- Cushion between a lithium pouch cell and the frame above it, in a small quadcopter. It stops rattle and keeps hard edges off the pouch.
- Take the centre of the cell's top face as datum, x along the cell. The cell is 42 x 20 mm; its top is flat up to x = 16.5, then steps down to the protection circuit.
- Two frame ribs, 0.7 mm wide, run along x at y = ±8.3. They are lowest from x -5 to 5, at 0.7 mm above the cell, and slope up toward both ends.
- The battery's plug and socket lie on top, from x -6 to 7 and y -7 to -0.8.
- The cell is slid in along x and pulled out for every charge; the cushion has to travel with it.
- 200,000 a year.

The pad has to yield under narrow ribs without hurting the pouch, so it is foam, die cut from sheet and stuck to the cell. Glued there, it comes out with the cell and can't be lost.

It is 1 mm thick in a 0.7 mm gap, so the ribs squeeze it by 0.3 mm. That is enough to stop rattle, and still lets the cell slide in under the ribs' sloping ends.

The width of 18 mm covers the ribs, whose outer faces are 8.65 mm from the middle, with 0.35 mm to spare, and stays inside the cell's edges. The length of 28 mm carries the plug and socket and ends 2.5 mm before the step at the protection circuit. Corners have a 1 mm radius, so they don't lift as the cell slides.

The model, in build123d:

```python
"""Cell pad. Stuck on the cell: the frame's ribs press on it, and the plug lies on it."""

from build123d import *

CELL_PAD = (28, 18, 1)
PAD_CORNER = 1


def foam_pad(length, width, thickness):
    with BuildPart() as pad:
        with BuildSketch():
            RectangleRounded(length, width, PAD_CORNER)
        extrude(amount=thickness)
    return pad.part


result = foam_pad(*CELL_PAD)
```
